Three rack drives move the axes of a stone saw, and each needs this gear: 180 a year. It sits on a reducer shaft 25 mm in diameter, which runs 38 mm from its free end to a 35 mm shoulder and holds a key 8 × 7 × 32 mm standing 15.5 mm from the axis. The shaft gives 130 N m rated and 258 N m peak, at up to 100 rpm. The hardened rack is module 2, 20 degrees, 24 mm wide, and its face runs from 2 mm beyond the shaft's end to 22 mm along it. The drive must push with at least 4000 N rated and reach 250 mm/s. Oil comes by hand pump, and some grit gets in.

Force and speed bracket the pitch radius: 130 N m / 4000 N allows 32 mm at most, and 250 mm/s at 100 rpm needs 24 mm at least. Thirty teeth of module 2 give 30 mm, so 4300 N rated.

The teeth are 24 mm wide and overlap the rack by 22 mm. Root stress is about 4300 / (22 × 2 × 0.36) = 270 N/mm², and double that at peak. Soft C45 would yield there, so the teeth are induction hardened after hobbing. The tooth thickness leaves 0.12 mm of backlash.

Behind the teeth a 48 mm hub fills the shaft out to its shoulder, 38 mm in all, so the shoulder sets the gear's place. An M6 set screw in the hub presses on the key and stops the gear creeping off. The bore is ground after hardening and has a 1 mm lead-in at the shoulder's end.

The model, in CadQuery:

```python
"""Pinion."""

import math
import cadquery as cq


def polar(radius, angle):
    return radius * math.cos(math.radians(angle)), radius * math.sin(math.radians(angle))


LEAD_IN = 1
MODULE, PRESSURE_ANGLE, TEETH, BACKLASH = 2, 20, 30, 0.12
TOOTH_PITCH, PINION_R = math.pi * MODULE, MODULE * TEETH / 2
RACK = 24
PINION_BORE = 25
PINION_HUB = 48
PINION_L = 38
PINION_SCREW_Z = 31
KEY_WIDTH = 8
KEYWAY_TO = 15.8

base, root, tip = PINION_R * math.cos(math.radians(PRESSURE_ANGLE)), PINION_R - 1.25 * MODULE, PINION_R + MODULE


def unwound(r):
    return math.tan(math.acos(base / r)) - math.acos(base / r)


radii = [base + (tip - base) * (k / 4) ** 1.5 for k in range(5)]
flank = [(r, math.degrees((TOOTH_PITCH / 2 - BACKLASH) / 2 / PINION_R + unwound(PINION_R) - unwound(r))) for r in radii]
foot, land, step = flank[0][1], flank[-1][1], 360 / TEETH

profile = cq.Workplane("XY").moveTo(*polar(root, -foot))
for a in (k * step for k in range(TEETH)):
    profile = (
        profile.lineTo(*polar(base, a - foot))
        .spline([polar(r, a - half) for r, half in flank[1:]], includeCurrent=True)
        .threePointArc(polar(tip, a), polar(tip, a + land))
        .spline([polar(r, a + half) for r, half in flank[-2::-1]], includeCurrent=True)
        .lineTo(*polar(root, a + foot))
        .threePointArc(polar(root, a + step / 2), polar(root, a + step - foot))
    )

pinion = (
    profile.close()
    .extrude(RACK)
    .union(cq.Workplane("XY", origin=(0, 0, RACK)).circle(PINION_HUB / 2).extrude(PINION_L - RACK))
)

# A bore on the z axis with its lead-in.
pinion = (
    pinion.faces(">Z")
    .workplane(origin=(0, 0, PINION_L))
    .cskHole(PINION_BORE, PINION_BORE + 2 * LEAD_IN, 90)
)

keyway = cq.Workplane("XY").box(KEYWAY_TO, KEY_WIDTH, PINION_L, centered=(False, True, False))
screw = cq.Workplane("YZ", origin=(0, 0, PINION_SCREW_Z)).circle(6 / 2).extrude(PINION_HUB)

result = pinion.cut(keyway).cut(screw)
```
